A shaft carries the rotor and the axial impeller of a pool robot's main pump at 2,800 rpm and 0.24 N m, with 22 N of thrust toward its lower end. Heights are in mm from the underside of the lower bearing. The 608 bearings (8 mm bore, 7 wide) sit at 0 to 7 and 44 to 51, the glued rotor, with a 10 mm bore, at 10 to 32. Two 8 mm lip seals run between 53.5 and 67.5, with chlorinated water above them. The impeller's hub starts at 71; its bore ends against the shaft's end at 85, where an M3 screw holds it. There the bore is 8.04 with a flat 3.02 from the axis; for moulding, it widens by 0.55° a side toward 71, to 8.31 and 3.15. The bearings and rotor go on from the ends, and the shaft is then pushed up through both seals. 100,000 a year.

Strength is no issue: the weakest section, at the flat and thread, counts as a 7 mm tube with a 3 mm hole and sees 16 × 240 × 7/(π × (7⁴ - 3⁴)) = 3.7 MPa. Corrosion under the seals decides, so the shaft is 316, turned from bar, with seats and journal ground. Plain 316 is soft, and wear under the lips is the weak spot I accept.

Both bearing seats are 8.008, a light press. Between them a 12 mm collar from 8 to 10 locates the rotor, which is glued on a 9.95 length with room for the adhesive. That length ends at 44 and forms the upper bearing's shoulder. A short 10 mm step does the same at 7 for the lower one.

Above the upper bearing the shaft drops to 7.98, so that bearing slides over the journal before it reaches its seat. A flat drives the impeller. Parallel to the axis, it would meet the hub's sloping flat only near the shaft's end: if 4 mm bear, that presses the hub with 3 × 240/(4 × 2.63²) = 26 MPa at the flat's edge. So the flat has the hub's slope of 0.55°, from 3 mm off the axis at 85 to 3.13 at 71. It bears along all 14 mm, with about 3 × 240/(14 × 2.55²) = 8 MPa. The end has a 7 mm deep M3 thread with a centre, which also serves in turning.

The flat's edges and its 0.86 mm step at 71 would cut the seals' lips on the way through. So the shaft goes in with a smooth, tapered sleeve, 0.2 mm thick, over its end down to 70; the sleeve comes off upward before the impeller goes on.

The model, in FreeCAD:

```python
"""Pump shaft, upright along z. The brief's zero, the underside of the lower bearing, is at z = 103 here."""

import math
import FreeCAD as App
import Part
from FreeCAD import Vector

STATOR_TOP = 134
STACK = 20
BEARING_Z = (103, 147)
STATOR_Z = STATOR_TOP - STACK
IMPELLER_Z = 174
IMPELLER_H = 20


def lean(length, degrees):
    return abs(length) * math.tan(math.radians(degrees))


def sketch(profile):
    """A closed face through the points (x, z) at y = 0."""
    points = [Vector(x, 0, z) for x, z in profile]
    return Part.Face(Part.makePolygon(points + points[:1]))


def turned(profile):
    """The sketch (r, z) revolved about z."""
    return sketch(profile).revolve(Vector(0, 0, 0), Vector(0, 0, 1), 360)


SHAFT_FROM, SHAFT_TO, SHAFT_FLAT, SHAFT_TAP = BEARING_Z[0], IMPELLER_Z + IMPELLER_H - 6, 3, 7
SHAFT_STEPS = [(8.008, BEARING_Z[0] + 7), (10, STATOR_Z - 3), (12, STATOR_Z - 1), (9.95, BEARING_Z[1]), (8.008, BEARING_Z[1] + 8), (7.98, SHAFT_TO)]

profile, z = [(0, SHAFT_FROM), (3.5, SHAFT_FROM)], SHAFT_FROM + 0.5
for d, to in SHAFT_STEPS:
    profile += [(d / 2, z), (d / 2, to)]
    z = to
shaft = turned([*profile[:-1], (profile[-1][0], SHAFT_TO - 1.5), (3.4, SHAFT_TO), (0, SHAFT_TO)])

# the flat slopes as the hub's does; a sleeve covers its edges on the way through the seals
flat = sketch([
    (SHAFT_FLAT, SHAFT_TO),
    (6, SHAFT_TO),
    (6, IMPELLER_Z),
    (SHAFT_FLAT + lean(SHAFT_TO - IMPELLER_Z, 0.55), IMPELLER_Z),
])
flat.translate(Vector(0, -6, 0))
flat = flat.extrude(Vector(0, 12, 0))

tap = turned([
    (0, SHAFT_TO),
    (2, SHAFT_TO),
    (1.5, SHAFT_TO - 0.87),
    (1.5, SHAFT_TO - SHAFT_TAP),
    (1.25, SHAFT_TO - SHAFT_TAP),
    (1.25, SHAFT_TO - SHAFT_TAP - 3),
    (0, SHAFT_TO - SHAFT_TAP - 3.75),
])

result = shaft.cut(flat).cut(tap)
Part.show(result)
```
